The outer joint of a prosthetic finger turns on a steel pin 3.96 mm across, and this bearing sits between that pin and an aluminium hinge. The hinge's hub is 6.2 mm wide and on one side reaches only 3.3 mm from the pin's axis; steel side plates stand 3.6 mm to each side of the hub's middle and must not rub on the aluminium. About 170 N acts across the pin while the joint swings through some 100°, greased at assembly only, and 600 bearings are used a year.

Little metal surrounds the pin, so the wall has to be thin: a 4 mm bore and a 5.2 mm seat give 0.6 mm of bronze and leave 0.7 mm of aluminium round it. Phosphor bronze runs on steel with little grease and keeps its shape at that thickness. The bush is reamed, turned and parted off in one chucking, so bore and outside are concentric.

The outside is 5.23 mm, a press of 0.03 mm, and the bore is reamed again in place. The pin then has 0.04 mm of play.

One end has a flange 0.4 mm thick and 6.6 mm across, just as wide as the hub's narrow side. The other end stands 0.4 mm out of the hub. Both plates therefore meet bronze and never the hinge. The total length of 7 mm leaves 0.1 mm to each plate.

Over that length 170 N is 170 / (3.96 × 7) = 6 MPa, a light load for bronze at this slow swing.

The model, in CadQuery:

```python
"""Hinge bush. z = 0 is the hub's face on which the flange lies, 3.1 mm below the hub's middle; the flange is under it."""

import cadquery as cq

TIGHT = 0.03  # on a bush that is pressed; its bore is reamed again in place
EDGE = 0.3  # lead-in of shafts, bushes and their seats
FLANGE_T = 0.4
PIN_D, HINGE_BUSH_D, HINGE_BUSH_L = 4, 5.2, 7
HINGE_BOSS_R = 3.3

bore = PIN_D
d = HINGE_BUSH_D
length = HINGE_BUSH_L - FLANGE_T

r, rim = (d + TIGHT) / 2, HINGE_BOSS_R
result = (
    cq.Workplane("XZ")
    .polyline([
        (bore / 2, -FLANGE_T),
        (rim, -FLANGE_T),
        (rim, 0),
        (r, 0),
        (r, length - EDGE),
        (r - EDGE, length),
        (bore / 2, length),
    ])
    .close()
    .revolve(360, (0, 0, 0), (0, 1, 0))
)
```
